- Purpose: a platform that holds a 170 g scanning lidar above a drone's computer.
- Datum: a point on the craft's centreline, x across, y to the rear, in mm.
- Below: four standoffs, 5.5 across flats, with M3 threads at (±38, -46) and (±38, 44).
- Above: four posts, 6 in diameter, with M3 threads at (±20, -38) and (±28, 42).
- The computer's heat sink, x -20 to 18 and y -36 to 18, ends 15 below and gives off up to 13 W. Its warm air must get out.
- Propellers turn lower down, 73 to each side of the centreline; stay within 60.
- A knock of 50 N sideways strikes the lidar 40 above this part.
- Damp, dusty air; ten pieces a year.

The deck links two sets of four posts and must let warm air through. All its holes lie in one plane, so a flat plate does it: 1.6 mm glass laminate, drilled and routed.

At 86 x 102 mm it reaches 5 mm past the standoff axes at the sides, and stays well inside the 60 mm limit. The knock brings 50 N x 40 mm = 2 N m into the deck through the posts. Each pair of posts therefore stands on a solid band close to the standoffs: 19 mm deep in front and 15 mm behind.

Between the bands a window of 66 x 68 mm lets the heat out. A slot 28 mm wide and 86 mm long lengthens it on the centreline, by 11 mm in front and 7 mm behind, so that all of the heat sink but its two front corners lies under the opening. This leaves the bands 8 mm deep on the centreline; a sideways knock doesn't bend them there, as it presses on one post of each pair and pulls at the other. The side rails are 10 mm wide. All eight holes are 3.4 mm, for M3.

The part in build123d (millimetres):

```python
"""Lidar deck."""

from build123d import *

PLATE_T = 1.6
M3_CLEAR = 3.4
DECK_POSTS = [(x, y) for x in (38, -38) for y in (-34, 56)]
LIDAR_DECK = (86, 102)
LIDAR_DECK_Y = 12
LIDAR_Y = 20
LIDAR_HOLES = [(20, -46), (-20, -46), (28, 34), (-28, 34)]


def shifted(points, x=0, y=0):
    return [(a + x, b + y) for a, b in points]


LIDAR_POSTS = shifted(LIDAR_HOLES, y=LIDAR_Y)

with BuildPart() as deck:
    with BuildSketch():
        RectangleRounded(*LIDAR_DECK, 5)
        with Locations((0, 2)):
            RectangleRounded(66, 68, 10, mode=Mode.SUBTRACT)  # lets the computer's heat out
        SlotOverall(LIDAR_DECK[1] - 16, 28, rotation=90, mode=Mode.SUBTRACT)
    extrude(amount=PLATE_T)
    with Locations(shifted(DECK_POSTS + LIDAR_POSTS, y=-LIDAR_DECK_Y)):
        Hole(M3_CLEAR / 2)

result = deck.part
```
